Design the piece that ties a vertical ball screw's nut to its slide. It sees the full drive thrust, up to 1,340 N either way, as the slide runs at 200 mm/s.

Datum: screw axis, with z 0 at the seat of the nut's flange and the nut's body on the negative side, in mm. The nut's body is 24 in diameter and 30 long; its flange takes four M4 screws on a 32 circle at 45 degrees. The slide's back face lies 24 in front of the axis, with holes for M4 screws at x ±16, z -19 and -29. Around it, the channel is 44 wide with its floor 21 behind the axis, and the guide blocks leave 45 between them. On the negative side 46 stays free even in a crash.

Greased, indoor, clean. 300 a year.

Thrust enters at the axis and leaves at the slide, 24 mm away, so the housing tends to tip. A long seat answers that, and I make the block 40 mm long. Then the worse pair of slide screws takes 1,340 x 24 / 26.8 = 1,200 N, or 600 N each. M4 screws tightened to about 4 kN hold that, and their friction, 4 x 4,000 x 0.15 = 2,400 N, carries the thrust.

I mill it from 6061 and anodise it. It is 42 mm wide, 1 mm clear of the channel on each side and 1.5 mm clear of the guide blocks. It ends 17 mm behind the axis, 4 mm off the channel floor, and its two rear edges are chamfered by 3 mm.

The 24 mm bore runs right through, so the nut is centred over its whole body. The flange threads are 12 mm deep and end short of the slide screws, which start beyond z -17.

CAD program (CadQuery, mm):

```python
"""Z nut housing. The slide lies on the +y side, the brief's front, which the program calls BACK."""

import cadquery as cq

PITCH = {3: 0.5, 4: 0.7, 5: 0.8, 6: 1, 8: 1.25}  # ISO metric coarse
TAP_DRILL = {3: 2.5, 4: 3.3, 5: 4.2, 6: 5, 8: 6.8}
LEAD_IN = 0.5
Z_RAIL_TOP = 13  # 12 mm miniature rail
Z_BODY_T = 40
Z_SCREW_H = 29
SLIDE_H = Z_BODY_T + Z_RAIL_TOP
NUT_D = 24
BOLTS = 32
HOUSING_M = 4
HOUSING_SCREWS = [(x, z) for x in (-16, 16) for z in (19, 29)]


def tapped(seats, m, depth):
    """A blind thread, drilled three pitches deeper."""
    return seats.cboreHole(TAP_DRILL[m], m, depth, depth + 3 * PITCH[m])


width, length, below, above = 42, 40, 17, SLIDE_H - Z_SCREW_H

housing = (
    cq.Workplane("XY", origin=(0, -below, -length))
    .box(width, below + above, length, centered=(True, False, False))
    .edges("|Z and <Y")
    .chamfer(3)
)

# A reamed or bored seat with its lead-in.
housing = (
    housing.faces(">Z")
    .workplane(origin=(0, 0, 0))
    .cskHole(NUT_D, NUT_D + 2 * LEAD_IN, 90)
)

housing = tapped(
    housing.faces(">Z").workplane(origin=(0, 0, 0)).polarArray(BOLTS / 2, 45, 360, 4),
    4,
    12,
)
housing = tapped(
    housing.faces(">Y")
    .workplane(origin=(0, above, 0))
    .pushPoints([(x, -z) for x, z in HOUSING_SCREWS]),
    HOUSING_M,
    10,
)

result = housing
```
